A robotic mower charges outdoors under a small garage that stands on two legs near its rear. This is the garage's cover. x runs from the entrance to the rear, z up from the ground, y from the centre line.

- Parked mower: x = -406 to 124, about 410 mm wide, 277 mm high at x = -68. It enters from the front.
- Each leg offers a shelf at z = 354, with 4.2 × 16 screws from below at x = -46 and 36, y = ±256.
- The legs' heads rise outside y = ±250 and stay visible. Their top falls from z = 386 at x = -107 to z = 369 at x = 50. Below it they widen, to about x = -130 at z = 352 and x = 78 at z = 321.
- 2 kg of wet leaves anywhere, even at the front edge.
- Rain must run off behind or at the sides, with little over the entrance.
- Satellite signals must pass through.
- At most 800 mm wide and 500 high.
- Years of sun; 100,000 a year.

Satellite reception rules out metal, and sun favours ASA, coloured through. The roof is one moulding with a 3.5 mm wall, about 700 mm long and 560 wide.

It reaches 451 mm ahead of the front screws. With 20 N at the edge, each rear screw holds down 20 × 451 / 82 / 2 = 55 N. A flat sheet would sag, so the section is folded: two ridges with a valley between them, and sides turned down. Five cross ribs keep the folds from spreading. They are 1.6 mm thick at their edges. Where they meet the wall they have 1.9 mm in the valley and 2.3 mm under the ridges, or 54 to 65% of it, so the top shows little sinking in the valley, but faint lines may show on the ridges.

Behind the raised front, the valley falls by about 7° and leads its rain to the rear. Only the front 60 mm or so drains forward.

Four bosses hang down to the legs' shelves. The sides are notched round the legs' heads with a gap of 1 to 2 mm, and about 4 mm at the rear. The lowest rib still ends about 87 mm above the mower's full height.

The part in CadQuery (millimetres):

```python
"""Roof."""

import math
import cadquery as cq
from cadquery import Edge, Solid, Vector, Wire

SKIN = 2.8
HEAVY_WALL = 3.5  # the roof's wall
DRAFT = math.tan(math.radians(1))
SLIGHT = math.tan(math.radians(0.6))  # draft of ribs, bosses and bores
HEAVY_R = HEAVY_WALL / 2
LARGE = (4.2, 3.3, 4.6, 8.5)
ROOF_ROWS = [
    (-506, 406, 116, 406, 126, 402, 132, 394),
    (-497, 422, 122, 423, 136, 413, 146, 398),
    (-470, 434, 124, 437, 168, 419, 190, 394),
    (-435, 439, 123, 446, 214, 420, 242, 390),
    (-390, 436, 121, 447, 252, 419, 277, 385),
    (-330, 430, 118, 443, 263, 416, 280, 376),
    (-240, 419, 114, 435, 265, 406, 281, 362),
    (-100, 402, 108, 420, 265, 391, 281, 342),
    (40, 386, 102, 404, 265, 375, 281, 322),
    (205, 366, 97, 386, 265, 356, 281, 302)]
ROOF_RIM = [(-520, 422), (-400, 406), (-145, 360), (87, 322), (124, 350), (220, 352)]
ROOF_PLAN = [(-530, 300, 1), (108, 300, 1), (200, 116, 10), (196, 90, 6), (150, 68, 10)]
ROOF_RIBS = (-380, -270, -160, -50, 70)
LEG_EDGE = [(-124, 15, 0.5), (44, 15, 0.5), (78, 321, 30), (50, 369, 12), (-107, 386, 12), (-130, 352, 4), (-56, 291, 60)]
LEG_SHELF, ROOF_SCREWS, ROOF_SCREW_Y = 354, (-46, 36), 256


def pairs(places):
    """Each place and its mirror image across the centre line."""
    return [(p[0], side * p[1], *p[2:]) for p in places for side in (-1, 1)]


def whole(half):
    """An outline from its half, which runs from nose to tail."""
    return [(p[0], -p[1], *p[2:]) for p in half] + [p for p in half[::-1] if p[1]]


def corners_of(plan, inset):
    """The corners of a plan moved inward: point, way in, way out, turn, radius."""
    points = [Vector(p[0], p[1], 0) for p in plan]
    hand = math.copysign(1, sum(a.cross(b).z for a, b in zip(points, points[1:] + points[:1])))
    for k, p in enumerate(points):
        a, b = (p - points[k - 1]).normalized(), (points[(k + 1) % len(points)] - p).normalized()
        turn = math.atan2(a.cross(b).z, a.dot(b))
        radius = plan[k][2]
        yield (p + Vector(0, 0, hand).cross(a + b) * (inset / (1 + a.dot(b))), a, b, turn,
               radius and max(radius - inset * hand * math.copysign(1, turn), 0.4))


def outline(plan, z, inset=0):
    """A plan of (x, y, corner radius) as a wire at height z."""
    bends = []
    for p, a, b, turn, r in corners_of(plan, inset):
        p = p + Vector(0, 0, z)
        back = r * math.tan(abs(turn) / 2)
        bends.append([p - a * back, p + (b - a).normalized() * (r / math.cos(turn / 2) - r), p + b * back] if r else [p])
    edges = []
    for bend, following in zip(bends, bends[1:] + bends[:1]):
        if len(bend) > 1:
            edges.append(Edge.makeThreePointArc(*bend))
        edges.append(Edge.makeLine(bend[-1], following[0]))
    return Wire.assembleEdges(edges)


def taper(plan, *levels):
    """A drafted body through levels of (z, inset)."""
    return Solid.makeLoft([outline(plan, z, inset) for z, inset in levels], True)


def over(line, top=600):
    """All that lies above a line in the side view."""
    points = [*line, (line[-1][0], top), (line[0][0], top)]
    return cq.Workplane("XZ").polyline(points).close().extrude(400, both=True)


def post(x, y, root, tip, d, draft=SLIGHT):
    """A boss or core pin, d across at its tip, that widens toward its root."""
    wide = d / 2 + abs(tip - root) * draft
    return (
        cq.Workplane("XZ", origin=(x, y, 0))
        .polyline([(0, root), (wide, root), (d / 2, tip), (0, tip)])
        .close()
        .revolve(360, (0, 0, 0), (0, 1, 0))
    )


def rib(x, length, root, tip, t, draft=SLIGHT):
    """A drafted rib across the roof at x, t thick at its tip."""
    wider = 2 * (root - tip) * draft
    return (
        cq.Workplane("XY", origin=(x, 0, tip))
        .rect(t, length)
        .workplane(offset=root - tip)
        .rect(t + wider, length + wider)
        .loft(ruled=True)
    )


def one(body):
    return cq.Workplane(obj=max(body.solids().vals(), key=lambda s: s.Volume()))


def blend(rows, count):
    """Rows at even steps along the cubic B-spline that the given rows steer."""
    rows = [[2 * a - b for a, b in zip(rows[0], rows[1])], *rows, [2 * a - b for a, b in zip(rows[-1], rows[-2])]]
    out = []
    for i in range(count):
        s = i * (len(rows) - 3) / (count - 1)
        k = min(int(s), len(rows) - 4)
        t = s - k
        weights = ((1 - t) ** 3 / 6, (3 * t ** 3 - 6 * t * t + 4) / 6, (-3 * t ** 3 + 3 * t * t + 3 * t + 1) / 6, t ** 3 / 6)
        out.append([sum(w * v for w, v in zip(weights, column)) for column in zip(*rows[k:k + 4])])
    return out


def steered(points):
    """A wire of the cubic B-spline that the points steer, closed by a straight line."""
    second = lambda a, b, c: a * (1 / 4) + b * (7 / 12) + c * (1 / 6)  # the knot next to a clamped end
    knots = [
        points[0],
        second(*points[1:4]),
        *((a + b * 4 + c) * (1 / 6) for a, b, c in zip(points[2:-4], points[3:-3], points[4:-2])),
        second(*points[-2:-5:-1]),
        points[-1],
    ]
    ends = [(points[1] - points[0]) * 3, (points[-1] - points[-2]) * 3]
    curve = Edge.makeSpline(knots, tangents=ends, parameters=[float(k) for k in range(len(knots))], scale=False)
    return Wire.assembleEdges([curve, Edge.makeLine(points[-1], points[0])])


def toward(p, q, by):
    return p + (q - p) * min(by / (q - p).Length, 0.42)


def sculpted(halves, inset):
    """A smooth body through half sections, its surface moved inward by inset."""
    net = [[Vector(p.x, -p.y, p.z) for p in row[:0:-1]] + row for row in halves]
    unit = lambda a, b: (b - a).normalized() if (b - a).Length else Vector()
    wires = []
    for i, row in enumerate(net):
        points = []
        for j, p in enumerate(row):
            sideways = unit(row[max(j - 1, 0)], p) + unit(p, row[min(j + 1, len(row) - 1)])
            lengthways = unit(net[i - 1][j], p) + unit(p, net[i + 1][j]) if 0 < i < len(net) - 1 else Vector(1, 0, 0)
            points.append(p - lengthways.cross(sideways).normalized() * inset)
        wires.append(steered(points))
    return Solid.makeLoft(wires)


def surface_at(body, x, y):
    """The point of a body's top over x and y, and the normal there."""
    inside = Edge.makeLine(Vector(x, y, 0), Vector(x, y, 600)).intersect(body)
    point = Vector(x, y, max(v.Z for v in inside.Vertices()))
    top = body.facesIntersectedByLine((x, y, 0), (0, 0, 1))[-1]
    return point, top.normalAt(point).normalized()


def hanging(x, y, tip, d, body, depth=SKIN / 2):
    """A boss that hangs from a sculpted wall, and ends inside it."""
    point, normal = surface_at(body, x, y)
    return one(post(x, y, point.z + 15, tip, d).cut(Solid.makeCylinder(40, 60, point - normal * depth, normal)))


def roof_section(x, valley, ridge_y, ridge_z, shoulder_y, shoulder_z, rim_y, rim_z):
    centre, foot, ridge = Vector(x, 0, valley), Vector(x, ridge_y - 22, valley - 1), Vector(x, ridge_y, ridge_z)
    shoulder, rim = Vector(x, shoulder_y, shoulder_z), Vector(x, rim_y, rim_z)
    wing = (ridge + shoulder) * 0.5 + Vector(0, 0, (shoulder_y - ridge_y) / 50)
    return [centre, toward(foot, centre, 12), foot, toward(foot, ridge, 8), toward(ridge, foot, 8), ridge, toward(ridge, wing, 10), wing,
            toward(shoulder, wing, 12), shoulder, toward(shoulder, rim, 12), rim, rim + Vector(0, 1.5, -25)]


def canopy(inset=0):
    return sculpted([roof_section(*row) for row in blend(ROOF_ROWS, 19)], inset)


outside = canopy()


def roof_z(x, y):
    return surface_at(outside, x, y)[0].z


def leg_notch(gap=1, out=300):
    plan = [(-138, 335, 0), (81, 305, 0), (LEG_EDGE[3][0] + 2, *LEG_EDGE[3][1:]), LEG_EDGE[4]]
    notch = Solid.extrudeLinear(outline(plan, 250, -gap), [], Vector(0, 0, out - 250))
    return cq.Workplane(obj=notch).rotate((0, 0, 0), (1, 0, 0), 90)


plan, bosses = whole(ROOF_PLAN), pairs([(x, ROOF_SCREW_Y) for x in ROOF_SCREWS])
room = one(cq.Workplane(obj=canopy(HEAVY_WALL)).intersect(taper(plan, (315, HEAVY_WALL - 2.2), (470, HEAVY_WALL + 4))))
room = (
    room.faces(cq.selectors.AreaNthSelector(-1))
    .edges()
    .filter(lambda e: e.Center().x > ROOF_PLAN[1][0])
    .fillet(HEAVY_R)
)

notch = leg_notch()
roof = (
    one(cq.Workplane(obj=outside).intersect(taper(plan, (320, -2), (470, 4))))
    .cut(room)
    .intersect(over(ROOF_RIM))
    .cut(notch)
    .cut(notch.mirror("XZ"))
)

# cross ribs, and bosses for the legs
middle = canopy(HEAVY_WALL / 2)
ribs = [rib(x, 460, roof_z(x, 0) + 30, roof_z(x, 0) - 18, 1.6).intersect(middle) for x in ROOF_RIBS]
hangers = [hanging(x, y, LEG_SHELF, LARGE[3], outside) for x, y in bosses]
roof = roof.union(cq.Workplane().newObject([s for body in ribs + hangers for s in body.solids().vals()]))
for x, y in bosses:
    roof = roof.cut(post(x, y, LEG_SHELF, roof_z(x, y) - 4, LARGE[1] - 0.2, DRAFT / 4))

result = roof
```
